Two clips, one above the other, grip a vertical probe tube through slit plastic bushes so that it stays at any height yet slides when pulled by hand. Each clip closes round a bush 22 mm in outside diameter, whose axis is 15 mm from the flat mounting face; the bush's flat back, 8 mm wide, lies against the clip, and two M3 screws 14 mm apart vertically pass through both into the support. Each side must press on the bush with about 25 N, 45° in front of the axis, and each needs a flat tab to carry a slotted plastic finger tip 20 mm high, with a slot 14.5 mm tall and 1.1 mm wide. The clips are splashed with water, and 20 are needed a year.

A steady grip from a small, wet part calls for a leaf spring in stainless 301. It is laser cut from 0.6 mm strip and formed over a mandrel; 20 a year don't justify a press tool.

From the flat base each jaw leans out by 20°, then follows the bush at 10.95 mm radius to 45° past its widest point. The jaws therefore pull the bush back against the base as well as squeezing it. The jaws are 24 mm high, which spreads the pressure along the bush.

At the root bend the 25 N acts on a lever of 14.5 mm. That is 363 N·mm on a section of 24 x 0.6² / 6 = 1.44 mm³, or 250 MPa, well inside what spring-hard 301 stands.

Only a 14 mm high tongue flares outward from each jaw, 12 mm long, to take the finger tip. The screw holes are 3.4 mm. The shape is as fitted; each arc is bent 8° further beforehand, to 73° in all, to give the force.

CAD program (FreeCAD, mm):

```python
"""Spring clip. Its jaws have the full height; only the tongues flare out."""

from math import cos, radians, sin
import FreeCAD as App
import Part
from FreeCAD import Vector

M3_CLEAR = 3.4
CLIP_T, CLIP_H, CLIP_R, CLIP_SCREW_PITCH = 0.6, 24, 2.4, 14
CLIP_STANDOFF = 15  # mounting face to tube axis
CLIP_GRIP = 0.05  # each jaw is drawn this much inside the bush's radius
CLIP_LEAN, CLIP_WRAP, CLIP_FLARE = 20, 45, 100  # degrees
CLIP_NECK, TONGUE_L, TONGUE_H = 1, 12, 14
LINER_WALL = 1.5
TUBE_D = 19
BOTH = (-1, 1)
LINER_R = TUBE_D / 2 + LINER_WALL
JAW_R = LINER_R - CLIP_GRIP
LEAN = radians(CLIP_LEAN)
CLIP_LEG = (CLIP_STANDOFF - JAW_R * sin(LEAN) - CLIP_T - CLIP_R * (1 - sin(LEAN))) / cos(LEAN)
CLIP_BASE = (JAW_R - CLIP_R) * cos(LEAN) - CLIP_LEG * sin(LEAN)
CLIP_BENDS = [(CLIP_BASE, 90 - CLIP_LEAN, CLIP_R), (CLIP_LEG, CLIP_LEAN + CLIP_WRAP, JAW_R), (CLIP_NECK, -CLIP_WRAP - CLIP_FLARE, CLIP_R)]


def way(heading):
    return Vector(cos(radians(heading)), sin(radians(heading)), 0)


def jaw_line(depth, bends, tail):
    """One jaw through the given bends, at a depth below the face that meets the bush."""
    at, heading = Vector(CLIP_T - depth, 0, 0), 90
    edges = []
    for straight, angle, radius in bends:
        start = at + way(heading) * straight
        edges.append(Part.LineSegment(at, start).toShape())
        r = radius + (depth if angle > 0 else CLIP_T - depth)
        side = -90 if angle > 0 else 90
        centre = start + way(heading + side) * r
        middle = centre - way(heading + side - angle / 2) * r
        at = centre - way(heading + side - angle) * r
        edges.append(Part.Arc(start, middle, at).toShape())
        heading -= angle
    end = at + way(heading) * tail
    edges.append(Part.LineSegment(at, end).toShape())
    return edges, end


def jaw_section(bends, tail):
    (inside, inside_end), (outside, outside_end) = jaw_line(0, bends, tail), jaw_line(CLIP_T, bends, tail)
    foot = Part.LineSegment(Vector(0, 0, 0), Vector(CLIP_T, 0, 0)).toShape()
    tip = Part.LineSegment(inside_end, outside_end).toShape()
    edges = Part.sortEdges(inside + outside + [foot, tip])[0]
    section = Part.Face(Part.Wire(edges))
    return section.translated(Vector(0, 0, -CLIP_H / 2))


jaw = jaw_section(CLIP_BENDS[:-1], CLIP_NECK).extrude(Vector(0, 0, CLIP_H))
# the tongue runs straight on from the last neck
flared = jaw_section(CLIP_BENDS, CLIP_NECK + TONGUE_L).extrude(Vector(0, 0, TONGUE_H))
half = jaw.fuse(flared).removeSplitter()
clip = half.fuse(half.mirror(Vector(0, 0, 0), Vector(0, 1, 0))).removeSplitter()
for s in BOTH:
    clip = clip.cut(Part.makeCylinder(M3_CLEAR / 2, CLIP_T, Vector(0, 0, s * CLIP_SCREW_PITCH / 2), Vector(1, 0, 0)))

result = clip
Part.show(result)
```
